- Holds the buffer ring of a robot's elbow stop on the face of its lower arm.
- Ring: polyurethane, 50 mm outside, 19 mm long, bore 35 mm before stretching and 36 mm in place. It must not creep off.
- Datum: the arm's face. The arm, of aluminium as cast that yields at 90 MPa, offers a socket of 36.04 mm, 14 mm deep, with an M12 thread in its floor.
- A steel pin of 36 mm strikes from the side. It covers everything more than 3 mm above the face.
- At the other end of the elbow's swing a flat cast lug strikes the other side, with 13 kN at most. It covers 7 to 39 mm above the face.
- Worst blow: 17 kN, sideways.
- Another part sweeps past 57 mm above the face. When the lug has squeezed the ring, the rim of a plastic cap beside it comes over the post, 28 mm above the face.
- One per robot, 3,000 a year; oil mist.

A blow of 17 kN squeezes the ring until the pin may land on the post's own head, so I size the post for that. It is turned from tempered 42CrMo4 and blackened.

The shank is 36 mm across, fills the socket to its floor and carries the ring above it. A 40 mm head, 7 mm thick, keeps the ring on. The post stands 26 mm high, well under the part that sweeps by, but only 2 mm under the cap's rim, so it must not grow taller. A hit on the head acts 22.5 mm above the arm's face: 17,000 × 22.5 / 4,490 mm³ = 85 MPa in the bored shank.

The socket's wall takes the side force at 17,000 / (36 × 14) = 34 MPa, and one M12 screw down the middle holds the post down. Against tipping that isn't enough, and as drawn the post misses the 17 kN. About the middle of the socket the blow turns it with 17,000 × (22.5 + 7) = 501,500 N mm. Even if the screw pulls with 40 kN, the foot then bears 12.5 mm off centre, on some 210 mm² of the floor: 40,000 / 210 = 190 MPa, and the casting yields at 90. The post would lean and its screw go slack. So the foot in the socket must grow to 50 mm across, and the arm's socket with it; the same pull then rests on some 800 mm², at 50 MPa. Above the face nothing changes. The screw's head lies 1 mm below the top.

The model, in OpenSCAD:

```openscad
// Buffer post.

$fn = 96;

CLEAR_12 = 13.5;
SINK_12 = 20;
BUFFER_RING_BORE = 36;
BUFFER_RING_WIDE = 19;
BUFFER_HIGH = 26;
BUFFER_SUNK = 14;
BUFFER_GRIP = 13;
LEAD = 0.3;

// A profile (r, z) turned about z, with a lead-in on each edge that stands out.
module buffer_post() {
    post = BUFFER_RING_BORE / 2;
    head = post + 2;
    hole = CLEAR_12 / 2;
    sink = SINK_12 / 2;

    outside = [
        [post - LEAD, -BUFFER_SUNK],
        [post, -BUFFER_SUNK + LEAD],
        [post, BUFFER_RING_WIDE],
        [head - LEAD, BUFFER_RING_WIDE],
        [head, BUFFER_RING_WIDE + LEAD],
        [head, BUFFER_HIGH - LEAD],
        [head - LEAD, BUFFER_HIGH]
    ];
    // from the top down
    inside = [
        [sink + LEAD, BUFFER_HIGH],
        [sink, BUFFER_HIGH - LEAD],
        [sink, BUFFER_GRIP],
        [hole + LEAD, BUFFER_GRIP],
        [hole, BUFFER_GRIP - LEAD],
        [hole, -BUFFER_SUNK + LEAD],
        [hole + LEAD, -BUFFER_SUNK]
    ];

    rotate_extrude()
        polygon(concat(outside, inside));
}

buffer_post();
```
